Each side wall of a dock's housing is a 1.5 mm aluminium sheet, 520 mm long between welded corners. It is flat up to 167 mm above the bench, where it folds inward into a bevel and a rim, and has a carrying handle in its middle that takes half of 13 kg. This part keeps the upper wall from bowing and offers a place for an M4 earth stud 110 mm from the wall's middle; its top lies 150 mm above the bench, a fixed deck below reaches up to 143 mm and ends 17.5 mm from the wall's inner face, and parked moving parts leave 24 mm from that face. It is used indoors, coated together with the housing, and 300 are needed a year.

A flat sheet bows easily, and depth at right angles to it is what stiffens it. An angle folded from the wall's own 1.5 mm 5052-H32 gives that depth and can be spot welded to the wall.

The level leg reaches 23 mm inward, 1 mm short of the moving parts, with its underside 5.5 mm above the deck. The other leg turns down 17 mm along the wall and takes the welds. The section has about 3,050 mm⁴ against sideways bending. Even if a handle's whole 64 N pulled outward at this height, a ledge over the wall's full 520 mm would bow 64 x 520³/(48 x 70,000 x 3,050) = 0.9 mm. Over the last 40 mm at each end the wall's folded top, which is 50 mm deep, carries the load to the corners.

At 440 mm it ends 40 mm short of each corner, clear of the welds there. A 4 mm hole in the level leg, 15.5 mm from the wall, takes the pressed stud. The stud's thread and a 10 mm circle round it on the leg's top are masked before coating, so that the earth lead's ring terminal is clamped on bare metal.

The part in build123d (millimetres):

```python
"""Wall ledge."""

from functools import cache
from build123d import *

SHEET = 1.5
LEDGE_LENGTH = 440
LEDGE_STUD = (17, 110)
CUT = Mode.SUBTRACT


def rounds(d, z0, z1, *spots, on=Plane.XY, mode=Mode.ADD):
    """Bosses or holes of diameter d, from z0 to z1 over the plane."""
    with BuildSketch(on.offset(z0)) as s:
        with Locations(*(spots or [(0, 0)])):
            Circle(d / 2)
    extrude(s.sketch, amount=z1 - z0, dir=on.z_dir, mode=mode)


def pads(w, h, z0, z1, *spots, r=0, on=Plane.XY, mode=Mode.ADD):
    """Pads or pockets of w x h with corner radius r, from z0 to z1 over the plane."""
    with BuildSketch(on.offset(z0)) as s:
        with Locations(*(spots or [(0, 0)])):
            RectangleRounded(w, h, r) if r else Rectangle(w, h)
    extrude(s.sketch, amount=z1 - z0, dir=on.z_dir, mode=mode)


def block(x0, x1, y0, y1, z0, z1, **how):
    pads(abs(x1 - x0), abs(y1 - y0), z0, z1, ((x0 + x1) / 2, (y0 + y1) / 2), **how)


def outline(points, r=0):
    face = Face(Wire.make_polygon([Vector(*p) for p in points]))
    return face.fillet_2d(r, face.vertices()) if r else face


def prism(points, z0, z1, r=0, on=Plane.XY, mode=Mode.ADD):
    extrude(on.offset(z0) * outline(points, r), amount=z1 - z0, dir=on.z_dir, mode=mode)


def flanges(edge, t, legs):
    """Bends and flats that run on from an edge of a sheet. The plane's x lies along the edge, its y points off the sheet and the metal lies
    above it. Each leg is (angle, points): the flat's corners from the end of its bend, the first and last on that line."""
    for angle, points in legs:
        u0, u1, length = points[0][0], points[-1][0], max(v for _, v in points)
        hinge = Axis(edge.origin + edge.z_dir * (2 * t if angle > 0 else -t), edge.x_dir * (1 if angle > 0 else -1))
        revolve(edge * outline([(u0, 0, 0), (u1, 0, 0), (u1, 0, t), (u0, 0, t)]), hinge, abs(angle))
        swing = lambda v: v.rotate(Axis((0, 0, 0), hinge.direction), abs(angle))
        edge = Plane(hinge.position + swing(edge.origin - hinge.position), x_dir=edge.x_dir, z_dir=swing(edge.z_dir))
        prism(points, 0, t, on=edge)
        edge = Plane(edge.origin + edge.y_dir * length, x_dir=edge.x_dir, z_dir=edge.z_dir)


def leg(half, length, far=None):
    return [(-half, 0), (-(far or half), length), (far or half, length), (half, 0)]


@cache
def make_ledge():
    """Stiffens a side wall and takes an earth stud; the right one earths the shell, and the left one is a spare.
    z = 0 is its top, 150 above the bench; y = 0 is the wall's inner face, and -y points into the housing."""
    with BuildPart() as p:
        block(-LEDGE_LENGTH / 2, LEDGE_LENGTH / 2, -20 - 2 * SHEET, -2 * SHEET, -SHEET, 0)
        flanges(Plane((0, -2 * SHEET, -SHEET)), SHEET, [(-90, leg(LEDGE_LENGTH / 2, 14))])
        rounds(4, -SHEET, 0, (-LEDGE_STUD[1], SHEET - LEDGE_STUD[0]), mode=CUT)
    return p.part


result = make_ledge()
```
